- Holds one end of a transformer's terminal bar out in front of the core clamp. One at each end, 800 a year.
- Datum: x = 0 at the clamp's middle, y = 0 on its outer face, positive outward; z = 0 at the bar's middle height. Sizes in mm.
- Clamp: 3 mm steel web, ending at x ±247 and reaching from z −44 to 48.
- An 8 mm tie rod passes upright at x ±226, y 19.
- Bar: 35 high and 12 thick, with a 1.5 heat shield behind it. The shield's back is at y 73.5. M6 bolts pass through both at x ±256, z 0, and their nuts must be reached from the clamp's end.
- Loads: bar and terminals weigh about 2 kg, doubled for jolts. Tightening a terminal screw puts up to 12 N m on the bar, about the y axis.
- Warm, dry air above the coils.

A small angle bridges the 73.5 from clamp to heat shield. It is laser-cut from 3 mm S235, bent once, welded to the clamp's web and then painted.

The leg stands on edge at x 237 to 240. That leaves 7 to the tie rod, and 7 of web beyond it for a weld. It is 30 high, because the loads act up and down. A terminal screw's 12 N m becomes 12,000 / 512 = 23 N at each arm, and the doubled weight adds 20 N. At the bar's front, 87 from the weld, 43 N gives 43 × 87 / (3 × 30² / 6) = 8 MPa.

The tab turns outward for 31, since the bar's bolts lie beyond the end of the clamp. Its 6.6 hole is 19 from the leg's inner side, and a nut behind it is open to a spanner from the end.

The hole is at mid-height. Turned over, the same arm therefore fits the opposite end.

The model, in build123d:

```python
"""Bar arm. Stands out from the upper clamp's web, on y = 0, and carries the terminal bar.

Unlike in the brief, the arm runs out toward -y, and x = 0 is the leg's inner side, 237 from the clamp's middle.
CLAMP_Y, CLAMP_OUT and BAR_Y are measured from the core's middle.
"""

from build123d import *

M6_CLEAR = 6.6
STACK = 105
CLAMP_T = 3
BOARD_T = 1.5
CLAMP_Y = STACK / 2 + BOARD_T  # inner face of the webs
CLAMP_OUT = CLAMP_Y + CLAMP_T
BAR_Y = 132
ARM_X, ARM_H, ARM_TAB, BAR_BOLT_X = 237, 30, 31, 256


def bent(plane, middle, t, r):
    """Section of a sheet, t thick, bent at inside radius r along the corners of its middle line."""
    points = [Vector(p) for p in middle]
    ways = [(b - a).normalized() for a, b in zip(points, points[1:])]
    left, right, radii = [], [], []
    for point, a, b in zip(points, ways[:1] + ways, ways + ways[-1:]):
        across = Vector(-(a + b).Y, (a + b).X) * (t / 2 / (1 + a.dot(b)))
        left.append(point + across)
        right.append(point - across)
        if abs(turn := a.cross(b).Z) > 1e-6:
            radii += [(left[-1], r + t * (turn < 0)), (right[-1], r + t * (turn > 0))]
    with BuildSketch(plane) as section:
        Polygon(*right, *left[::-1], align=None)
        for corner, radius in radii:
            fillet(section.vertices().sort_by_distance(corner)[0], radius)
    return section.sketch


m, reach = CLAMP_T / 2, BAR_Y - BOARD_T - CLAMP_OUT
with BuildPart() as arm:
    extrude(bent(Plane.XY, [(m, 0), (m, m - reach), (ARM_TAB, m - reach)], CLAMP_T, CLAMP_T), ARM_H / 2, both=True)
    with Locations(Plane((BAR_BOLT_X - ARM_X, -reach, 0), z_dir=(0, -1, 0))):
        Hole(M6_CLEAR / 2)

result = arm.part
```
